- Long rear wall of the frame under a bench-top taping machine. It carries the deck's rear edge. x runs along the tape, y to the front, z up from the bench.
- Deck: 10 mm thick, underside at z 120, rear edge at y −152.5, chamfered 1.2 mm below to clear a bend. M4 screws come down through it at x −291 and 0, y −141.
- Ends: a steel end plate's face at x −368.5 and a steel rib at x 88. Their edge rises at y −196.5 from z 40 to 79, then leans 30° inward up to z 130.
- Below: a steel strap with its top at z 40 holds an M14 levelling foot at x −341, y −177. The foot's lock nut tightens from above.
- Two people lift the 42 kg machine by the bottoms of this wall and the front one: 42 × 9.81 / 2 = 206 N each.
- Dry indoor room; 120 a year.

The wall must seat the deck, stand on a foot and serve as a handhold. One laser-cut strip of 1.52 mm DC01 does all three with five folds, and it welds directly to the steel end plate and rib.

The top steps down 10 mm to a 19 mm ledge, so the deck lies level with the apron's top. Sheet this thin holds only two turns of an M4 thread, so the ledge has 5.4 mm holes for clinch nuts. Their centres lie 7 mm from the ledge's free edge at y −134; an M4 clinch nut needs 6.9 mm, or the edge bulges and the nut grips poorly. A 17.5 mm ledge would leave only 5.5 mm.

At the bottom a 33.5 mm sole turns inward. It has a 15 mm hole for the foot's stem, and the lock nut clamps it to the strap. Lifted by two hands, each 80 mm wide, it sees 206 × 17 / (160 × 1.52² / 6) = 57 MPa, which mild steel bears. Its free edge is rounded to 0.3 mm for the fingers.

Inside bend radii equal the sheet's thickness. Powder coating follows welding, so the seams are covered too.

CAD program (OpenSCAD, mm):

```openscad
// Rear apron.

$fn = 96;
eps = 0.01;

CLINCH_HOLE = 5.4;  // M4

SHEET = 1.52;
PLATE = 3.04;
BRUSHED_R = 0.3;  // on the cut edges of large sheet that a hand meets
BODY_X = 371.5;
BODY_Y = -196.5;
FRAME_Z = 40;
KNEE_Z = 79;
DECK_Z = 130;
DECK_T = 10;
UNDER_Z = DECK_Z - DECK_T;
SLOPE = 30;  // from upright
SLOPE_RUN = (DECK_Z - KNEE_Z) * tan(SLOPE);
INNER_X = PLATE - BODY_X;
DECK_Y = -152.5;
DECK_GAP = 0.5;
SOLE_Y = -163;
LEDGE_Y = -134;  // 7 mm past the clinch nuts' centres
RIB_X = 88;
STRAP_X = 341;
FOOT_REAR_Y = -177;
FOOT_M = 14;
DECK_ROW = -141;
DECK_HOLES = [[-291, DECK_ROW], [0, DECK_ROW]];

function unit(v) = v / norm(v);

// Points of the arc that rounds corner p, between its neighbours before and after.
function rounded(before, p, after, r) =
    let (
        a = unit(before - p),
        b = unit(after - p),
        half = acos(a * b) / 2,
        middle = p + unit(a + b) * r / sin(half),
        start = p + a * r / tan(half) - middle,
        from = atan2(start.y, start.x),
        sweep = sign(cross(b, a)) * (180 - 2 * half),
        steps = max(2, ceil($fn * abs(sweep) / 360))
    )
    [for (i = [0:steps]) let (w = from + sweep * i / steps) middle + r * [cos(w), sin(w)]];

// A closed outline through corners [u, v, radius].
module profile(corners) {
    n = len(corners);
    points = [for (c = corners) [c[0], c[1]]];
    polygon([
        for (k = [0:n - 1])
            each corners[k][2] == 0
                ? [points[k]]
                : rounded(points[(k + n - 1) % n], points[k], points[(k + 1) % n], corners[k][2])
    ]);
}

// Corners of a bent sheet's section: line is one face, and the metal lies to its left.
// A bend's inside radius is t; the last end's rim is rounded by end_r.
function folded(line, t, end_r = 0) =
    let (
        n = len(line),
        ways = [for (i = [0:n - 2]) unit(line[i + 1] - line[i])],
        pairs = [
            for (i = [0:n - 1])
                let (
                    p = line[i],
                    a = ways[max(i - 1, 0)],
                    b = ways[min(i, n - 2)],
                    q = p + [-a.y - b.y, a.x + b.x] * t / (1 + a * b),
                    turn = cross(a, b),
                    end = i == 0 || i == n - 1,
                    rim = i == 0 ? 0 : end_r
                )
                [
                    [p.x, p.y, end ? rim : turn > 0 ? 2 * t : t],
                    [q.x, q.y, end ? rim : turn < 0 ? 2 * t : t]
                ]
        ]
    )
    concat([for (c = pairs) c[0]], [for (i = [n - 1:-1:0]) pairs[i][1]]);

// A hole through a level sheet whose underside is at z.
module bore(d, at, z) {
    translate([at.x, at.y, z - eps])
        cylinder(d = d, h = SHEET + 2 * eps);
}

// Sole, upright, slope and top, then a step down to the ledge that the deck lies on.
module apron() {
    step = DECK_Y - DECK_GAP;
    line = [
        [LEDGE_Y, UNDER_Z],
        [step, UNDER_Z],
        [step, DECK_Z],
        [BODY_Y + SLOPE_RUN, DECK_Z],
        [BODY_Y, KNEE_Z],
        [BODY_Y, FRAME_Z],
        [SOLE_Y, FRAME_Z]
    ];
    difference() {
        translate([INNER_X, 0, 0])
            rotate([90, 0, 90])
                linear_extrude(RIB_X - INNER_X)
                    profile(folded(line, SHEET, BRUSHED_R));
        for (at = DECK_HOLES)
            bore(CLINCH_HOLE, at, UNDER_Z - SHEET);
    }
}

// Rounds the upright edge at the low-x end of the sole's rim.
module rim_cutter() {
    linear_extrude(SHEET + 2 * eps)
        difference() {
            translate([-eps, -BRUSHED_R])
                square(BRUSHED_R + eps);
            translate([BRUSHED_R, -BRUSHED_R])
                circle(BRUSHED_R);
        }
}

difference() {
    apron();
    // foot hole
    bore(FOOT_M + 1, [-STRAP_X, FOOT_REAR_Y], FRAME_Z);
    // ends of the sole's brushed rim
    translate([INNER_X, SOLE_Y, FRAME_Z - eps])
        rim_cutter();
    translate([RIB_X, SOLE_Y, FRAME_Z - eps])
        mirror([1, 0, 0])
            rim_cutter();
}
```
